A robot's plastic deck needs a raised cover that carries a reset button and closes the hole under it; it lives outdoors, in rain and sun. Take as datum the point where the deck's cross seam meets the centre line. Ahead of the seam the deck is level; behind it the surface falls by 1.2 degrees for 29 mm, then by 40 degrees, and the edge between the two falls is rounded to 5.5 mm. The 12 mm button stands 0.5 mm ahead of the seam and 38 mm to the right, and reaches 18 mm below its panel's outer face; under it the deck has a 42 mm square hole, centred 3.5 mm ahead and 38 mm to the right. A tower overhangs the button at least 70 mm above the deck, and a finger must still get in. We build 120 a year.

I form it from ASA sheet, 3 mm thick, which weathers well and bonds to a plastic deck; a forming tool suits 120 a year. The cover is bonded across the seam, so it bridges the hole and the joint together.

Its top stands 17 mm above the deck. That lifts the button out of standing water and leaves more than 50 mm under the tower for a finger. A flat strip 13 mm long between the rounded slopes takes the button in a 12.2 mm hole.

All sides slope, so the part leaves its tool easily. The front rises gently over 48 mm, and the rear slope lies in line with the 40 degree fall behind it.

The rim is routed to follow both deck surfaces with 0.1 mm for adhesive. Over the deck's rounded edge at the rear the gap widens to 0.4 mm in the last 2 mm; adhesive fills it there, and nearly 3 mm of the rim's width still lies close. At the front the slope would end in a feather edge, so it is cut back by 4 mm to leave a blunt one.

The model, in FreeCAD:

```python
"""Hump. It carries the reset button.

The deck's seam meets the centre line at (330, 0, 400); x runs to the robot's rear, y to its right and z up.
RESET_AT counts x forward and y to the left, and is turned round for the hole.
"""

import math
import FreeCAD as App
import Part
from FreeCAD import Vector

SKIN = 3
SEAM_X = 330
BOND = 0.1
TRIM = 12
DECK_EDGE = (142, 400)
DECK_Z = DECK_EDGE[1]
EDGE_R = 5.5
HOOD_DRAFT = (1.2, 2.6)
HUMP, HUMP_SIDE = [(270, 400), (322, 417), (338, 417), (372, 388)], (92, 116)
RESET_AT = (-329.5, -38, HUMP[1][1])
RESET_D = 12


def prism(points, direction):
    """Extrudes the closed polygon through the points."""
    return Part.Face(Part.makePolygon([*points, points[0]])).extrude(direction)


def across(shape, y0, y1):
    return prism([Vector(x, y0, z) for x, z in shape], Vector(0, y1 - y0, 0))


def slope_at(a, b, z, inset):
    """Where the line from a to b, set inwards by inset, reaches the height z."""
    du, dz = b[0] - a[0], b[1] - a[1]
    length = math.hypot(du, dz)
    u0, z0 = a[0] + inset * dz / length, a[1] - inset * du / length
    return u0 + (z - z0) * du / dz


def hump_body(inset):
    bottom, top = DECK_Z - TRIM / 2, HUMP[1][1] - inset
    side = (HUMP_SIDE[0], HUMP[1][1]), (HUMP_SIDE[1], HUMP[3][1])
    front_low, front_high = [slope_at(*HUMP[:2], z, inset) for z in (bottom, top)]
    rear_low, rear_high = [slope_at(*HUMP[2:], z, inset) for z in (bottom, top)]
    y_low, y_high = [slope_at(*side, z, inset) for z in (bottom, top)]

    lengthwise = across([(front_low, bottom), (front_high, top), (rear_high, top), (rear_low, bottom)], -150, 150)
    x0, x1 = HUMP[0][0] - 60, HUMP[3][0] + 20
    section = [(-y_low, bottom), (-y_high, top), (y_high, top), (y_low, bottom)]
    crosswise = prism([Vector(x0, y, z) for y, z in section], Vector(x1 - x0, 0, 0))
    body = lengthwise.common(crosswise).Solids[0]

    # all edges but those of the underside
    edges = [e for e in body.Edges if e.CenterOfMass.z > bottom + 1]
    return body.makeFillet(EDGE_R - inset, edges)


def hump_rim():
    """It follows the deck ahead of the seam and behind it."""
    return [(HUMP[0][0] - 30, DECK_Z + BOND), (SEAM_X, DECK_Z + BOND), (HUMP[3][0], DECK_Z + BOND - (HUMP[3][0] - SEAM_X) * math.tan(math.radians(HOOD_DRAFT[0])))]


part = hump_body(0).cut(hump_body(SKIN))
part = part.cut(Part.makeBox(100, 300, 100, Vector(HUMP[0][0] + 4 - 100, -150, DECK_Z - 50)))  # a blunt edge for the feather edge
part = part.cut(across([*hump_rim(), (HUMP[3][0], DECK_Z - TRIM), (hump_rim()[0][0], DECK_Z - TRIM)], -150, 150))
part = part.cut(Part.makeCylinder((RESET_D + 0.2) / 2, 2 * SKIN, Vector(-RESET_AT[0], -RESET_AT[1], RESET_AT[2] - 2 * SKIN)))

result = part.removeSplitter()
Part.show(result)
```
